- Hangs a pipette on the user's index finger; turns at least 30° each way to suit either hand, and stays where it is put.
- Datum: axis, z = 0 on the deck it stands on, +y toward the finger.
- Neck inside: 18.8 across at the deck, 18.5 at z 8.5. A sprung nib at its front, z 6 to 8.1, reaches radius 9.92. A fixed lug at its back, 10° wide, reaches radius 10.3 and z 2.3.
- Flange over the neck: 20 across, z 8.5 to 9.9. Above it turns a 19.9 rim, and from z 13.8 a knob, 21.6 across.
- An ejector button slides up and down in front of the ring, 11.8 from the axis and about 50° to each side.
- It carries a label window, 18.6 × 11 × 1, centre y 12.5, cut back to radius 11 round the axis. A barb on each side, at y 11.5, stands out 0.3.
- Under the window runs a latch, 3 wide, z 11.4 to 12.4, moving 1.05 in y to end at y 16.1. Its spring wings spread to x ±8.7.
- Load: 25 N upward, 18 from the axis.
- Steam at 121 °C. 40,000 a year.

One piece does three jobs: bearing, hook and housing for the latch.

The bore follows the tapered neck with 0.1 mm radial clearance. An inner shoulder lies 0.2 mm under the flange, which keeps the rest from lifting. Nine notches 10° apart take the nib. A 90° groove round the 10° lug gives stops at ±40°.

The hook reaches 30.5 mm from the axis and curls down 2.5 mm below the ring, which helps to keep the finger in. It is about 18 mm wide on top to spread the load and narrows toward its end. The edges along its top and sides are rounded 0.6 mm.

The top has a seat for the window, with a scoop so that a nail can lift it. Below lie two rails for the latch, and side room for its wings.

PP-GF30 is stiff, cheap and bears steam. The piece is injection moulded, with the gate in the hook's thickest wall. Strength under 25 N is to be tested, since the pocket thins the hook's root.

The part in CadQuery (millimetres):

```python
"""Finger rest. Its z = 0 is the ring's underside, drawn 0.1 above the deck, so heights are 0.1 less than in the brief."""

import math
import cadquery as cq

RUN = 0.16
HANDLE_H = 96.5
FRAME_TOP = 95.3
BUSH_R = 10
REST_R, REST_H, REST_Z, HOOK_R, HOOK_DROP, CURL_R = 11.7, 13.4, HANDLE_H + 0.1, 30.5, 2.5, 10
HOOK = [(-3, 2.4), (2.5, 6.4), (8, 8.6), (14, 9.2)]  # height, half width at the curl
REST_BORE, NOTCH_R, NOTCH_H, REST_STEP, REST_SWING = 9.35, 9.95, 2.9, 10, 40
RING_Z = FRAME_TOP
RING_H = 9.7
LABEL_Y, LABEL_W, LABEL_L, LABEL_T, LABEL_BEAD_Z = 12.5, 18.6, 11, 1, 0.5
LATCH_W = 3
LATCH_Z = 107.9
LATCH_STOP = 16.1


def polar(r, angle):
    return r * math.cos(math.radians(angle)), r * math.sin(math.radians(angle))


def half_section(*points):
    """An outline in XZ through (radius, height) points, to revolve."""
    return cq.Workplane("XZ").polyline(points).close()


def rounded(origin, w, h, radius):
    outline = cq.Sketch().rect(w, h).vertices().fillet(radius)
    return cq.Workplane("XY", origin=origin).placeSketch(outline)


def front(y, z):
    """A workplane across y that looks toward the front."""
    return cq.Workplane("XZ", origin=(0, y, z))


def rest_plan(z, half):
    """The ring, and flanks that run from it to the hook."""
    r = REST_R - (REST_H - z) * math.tan(math.radians(1.1))
    flank = math.degrees(math.asin((r - half) / (HOOK_R - 2)))
    x, y = polar(r, flank)
    far = x - (HOOK_R + 1 - y) * math.tan(math.radians(flank))
    return (
        cq.Workplane("XY", origin=(0, 0, z))
        .moveTo(-x, y)
        .threePointArc((0, -r), (x, y))
        .lineTo(far, HOOK_R + 1)
        .lineTo(-far, HOOK_R + 1)
        .close()
        .val()
    )


def label_plan(z):
    plan = (
        cq.Sketch()
        .push([(0, LABEL_Y)])
        .rect(LABEL_W, LABEL_L)
        .reset()
        .circle(11, mode="s")
        .vertices()
        .fillet(0.4)
    )
    return cq.Workplane("XY", origin=(0, 0, z)).placeSketch(plan)


def label_beads(z, length):
    """A barb on each side of the label window."""
    edge = LABEL_W / 2
    return (
        front(LABEL_Y - 1, z + LABEL_BEAD_Z)
        .polyline([(edge - 0.2, -LABEL_BEAD_Z), (edge - 0.05, -LABEL_BEAD_Z), (edge + 0.3, 0), (edge - 0.2, 0.4)])
        .close()
        .extrude(length / 2, both=True)
        .mirror("YZ", union=True)
    )


def label_pocket():
    """The seat for the label window, and the room under it for the latch."""
    seat, bed, edge = REST_H - LABEL_T, LATCH_Z - REST_Z, LABEL_Y + LABEL_L / 2
    room = (
        rounded((0, LABEL_Y, seat), LABEL_W - 0.7, LABEL_L - 0.6, 0.5)
        .extrude(8, taper=2)
        .rotate((0, LABEL_Y, seat), (1, LABEL_Y, seat), 180)  # narrows downward
    )
    rails = (
        front(10, 0)
        .polyline([
            (0.6, 5), (2.55, 5), (2.45, seat - 0.1),
            ((LATCH_W + RUN) / 2, seat - 0.1), ((LATCH_W + RUN) / 2, bed), (0.7, bed),
        ])
        .close()
        .extrude(-8)
        .mirror("YZ", union=True)
    )
    scoop = (  # for a nail
        cq.Workplane("YZ")
        .polyline([
            (edge - 1.8, seat - 0.7), (edge + 0.6, seat - 0.7),
            (edge + 4.2, REST_H + 0.2), (edge - 1.8, REST_H + 0.2),
        ])
        .close()
        .extrude(3.5, both=True)
    )
    stop = cq.Workplane("XY", origin=(0, LATCH_STOP + 0.5, seat - 1.6)).box(4.9, 1, 3)
    return (
        half_section((11.3, seat), (11.45, 5.8), (12.7, 5.8), (17, 10.8), (17.1, seat))
        .revolve()
        .intersect(room)
        .cut(rails)  # leaves two rails
        .union(rounded((0, LATCH_STOP - 0.8, bed - 0.3), 6, 2.4, 0.2).extrude(2))  # the latch's wings cross them
        .union(label_plan(seat).extrude(LABEL_T + 1))
        .union(label_beads(seat, 2.2))
        .union(scoop)
        .cut(stop)  # leaves the latch's stop
    )


def latch_slot():
    """It runs up the rest's bore, and leaves a bridge over the latch."""
    height = REST_H - LABEL_T
    spread = 2 * height * math.tan(math.radians(3))
    return (
        cq.Workplane("XY", origin=(0, 10, 0))
        .rect(LATCH_W + RUN + spread, 2.7 + spread)
        .extrude(height, taper=3)
    )


REST_SHOULDER = RING_Z + RING_H - 0.2 - REST_Z

root, inner = REST_R + 1.2, HOOK_R - 3.2
curl_x, curl_z = polar(CURL_R, 45)

# section through the hook
rest = (
    cq.Workplane("XZ")
    .moveTo(root, 0)
    .lineTo(0, 0)
    .lineTo(0, REST_H)
    .lineTo(HOOK_R - CURL_R, REST_H)
    .threePointArc((HOOK_R - CURL_R + curl_x, REST_H - CURL_R + curl_z), (HOOK_R, REST_H - CURL_R))
    .tangentArcPoint((HOOK_R - 1.2, -HOOK_DROP), relative=False)
    .lineTo(inner, -HOOK_DROP)
    .spline(
        [(inner - 1.2, 6), (20.5, 10.2), (root + 1.6, 6), (root, 0)],
        tangents=[(-0.02, 1), (-0.05, -1)],
        includeCurrent=True,
    )
    .close()
    .revolve()
)
rest = rest.intersect(cq.Workplane(obj=cq.Solid.makeLoft([rest_plan(*row) for row in HOOK])))


def is_rounded(edge):
    """The edges of the flanks and of the top."""
    middle = edge.positionAt(0.5)
    return abs(middle.x) > 2 and middle.z > 0 or middle.z > REST_H - 0.01


rest = rest.edges().filter(is_rounded).fillet(0.6)

bore = half_section(
    (0, 0), (REST_BORE + 0.15, 0), (REST_BORE, REST_SHOULDER),
    (BUSH_R + 0.1, REST_SHOULDER), (BUSH_R + 0.16, REST_H), (0, REST_H),
).revolve()
swing = (
    half_section((9, 0), (10.45, 0), (10.45, 2.6), (9, 2.6))
    .revolve(2 * REST_SWING + 10)
    .rotate((0, 0, 0), (0, 0, 1), 85 - REST_SWING)
)
rest = rest.cut(bore).cut(swing)

# nine notches
notch = cq.Workplane("XY", origin=(NOTCH_R - 0.85, 0, REST_SHOULDER)).polygon(4, 2 * 0.85).extrude(-NOTCH_H)
for i in range(9):
    rest = rest.cut(notch.rotate((0, 0, 0), (0, 0, 1), 270 - REST_SWING + i * REST_STEP))

rest = rest.cut(label_pocket()).cut(latch_slot())

result = rest
```
